- Closes the underside of a motor housing on a drone's arm and carries the motor controller inside it. Datum: the motor's axis, X outward along the arm, which rises 3° outward.
- Housing's lower edge: the belt round three circles on X, at −26 (radius 21.5), 0 (35.5) and 17 mm (29.5).
- Housing threads, M3: (42, 0), (−23, 22), (−23, −22).
- Controller: 72 g, flat face 50 × 44 mm centred at X = 9, threads M3 at (0, ±17). It must shed about 15 W through this face.
- Rotor wash blows past outside; rain and condensation inside.
- 2,400 a year.

Heat picks the material. The controller's whole face lies on the cover and the rotor wash cools the other side, so the cover should be metal. A 2 mm sheet of 5052 conducts well, stands the wet and is stiff enough for a 72 g controller.

It stays flat, so one laser cut makes it: no bends and no tool. The outline follows the housing's lower edge to within about 0.1 mm, so no lip stands out to catch on crops. Five 3.4 mm holes take the screws, three into the housing and two into the controller. The controller thus comes away with the cover, and can be unplugged and changed in the open.

Water that gets in runs to the inner end, because the arm rises outward. A 4 mm drain sits there, at X = −34, beyond the controller's edge. The piece is tumbled to take off the burrs and anodised.

The model, in CadQuery:

```python
"""Pod cover. Shuts the pod from below and cools the motor controller."""

import math
import cadquery as cq

CLEAR = {3: 3.4, 4: 4.5, 5: 5.5}  # clearance holes
POD_CIRCLES = [(-26, 22), (0, 36), (17, 30)]  # place along the arm, radius
COVER_T = 2
COVER_SCREWS = [(42, 0), (-23, 22), (-23, -22)]
ESC_SCREW_Y = 17


def belt_outline(circles, inset=0):
    """The outline of a belt round three circles (x, radius) that lie in a row."""

    def rim(circle, angle):
        x, r = circle
        return (x + (r - inset) * math.cos(angle), (r - inset) * math.sin(angle))

    left, middle, right = circles
    # direction from the centres to the points where the belt touches
    a, b = (math.acos((r0 - r1) / (x1 - x0)) for (x0, r0), (x1, r1) in zip(circles, circles[1:]))
    return (
        cq.Workplane("XY")
        .moveTo(*rim(left, -a))
        .lineTo(*rim(middle, -a))
        .threePointArc(rim(middle, -(a + b) / 2), rim(middle, -b))
        .lineTo(*rim(right, -b))
        .threePointArc(rim(right, 0), rim(right, b))
        .lineTo(*rim(middle, b))
        .threePointArc(rim(middle, (a + b) / 2), rim(middle, a))
        .lineTo(*rim(left, a))
        .threePointArc(rim(left, math.pi), rim(left, -a))
        .close()
    )


cover = (
    belt_outline(POD_CIRCLES, 0.6)
    .pushPoints([*COVER_SCREWS, (0, -ESC_SCREW_Y), (0, ESC_SCREW_Y)])
    .circle(CLEAR[3] / 2)
    .pushPoints([(-34, 0)])
    .circle(2)  # drain
    .extrude(COVER_T)
)

result = cover
```
